- Leads a robot vacuum's exhaust from the fan out through a gap in the chassis wall, toward the vents in the shell.
- Datum: body axis; lengths are toward the tail, y to the left, heights from the floor.
- Fan outlet: a rigid spigot, 28 x 16 outside with corners of 2, its middle at y 20 and height 42. It ends 157 from the axis; its last 5 mm are free.
- Chassis wall: radius 164.8 to 167.2, open from y −3 to 41. The shell's inside is at radius 171.
- Above is a tray at height 54; the chassis floor is at 22.5.
- A foam block of 29.2 x 17.2 x 4 sits in the passage right behind the spigot.
- The fan shakes at 33,000 rpm. There is no room for a tool here.
- 300,000 a year.

With no room for a tool, the duct should hold itself on the spigot. A pressed EPDM sleeve does, and doesn't pass the fan's vibration on.

Its walls taper by 4 degrees. At the fan's end the inside is 27.6 x 15.6, so it stretches by 0.2 a side over the 28 x 16 spigot. It overlaps the spigot by 4.4 mm and grips along 3 of them. Behind the spigot it widens, which lets the foam block in from the mouth and slows the air. The taper doesn't hold the block: it is squeezed by only 0.5 a side at the spigot and 0.2 at its far face, and the air pushes it toward the wide end. So it is glued in. The same taper lets the duct off the mould's core.

The wall is 1.65 thick: soft enough to push on by hand, stiff enough to keep its shape.

The mouth is cut to a curve of radius 168. It so ends just past the chassis wall, and releases the air outside it, yet it stays 3 mm short of the shell.

CAD program (OpenSCAD, mm):

```openscad
// Exhaust duct.

$fn = 96;

R_EXHAUST = 168;
OUTLET_Y = 20;
DRAFT = 4;
eps = 0.01;

// The rounded outlet, grown all round, from x0, where it has its size, to x1, narrowing by the draft.
module exhaust(grow, x0, x1) {
    h = x1 - x0;
    r = 2 + grow;
    translate([x0, 0, 0])
        rotate([90, 0, 90])
            hull()
                for (y = [OUTLET_Y - 12, OUTLET_Y + 12], z = [36, 48])
                    translate([y, z, 0])
                        cylinder(h = h, r1 = r, r2 = r - h * tan(DRAFT));
}

difference() {
    intersection() {
        exhaust(2.8, -172, -152.6);
        translate([0, 0, 20])
            cylinder(h = 40, r = R_EXHAUST, $fn = 720);
    }
    exhaust(1.15, -172, -152.6 + eps);
}
```
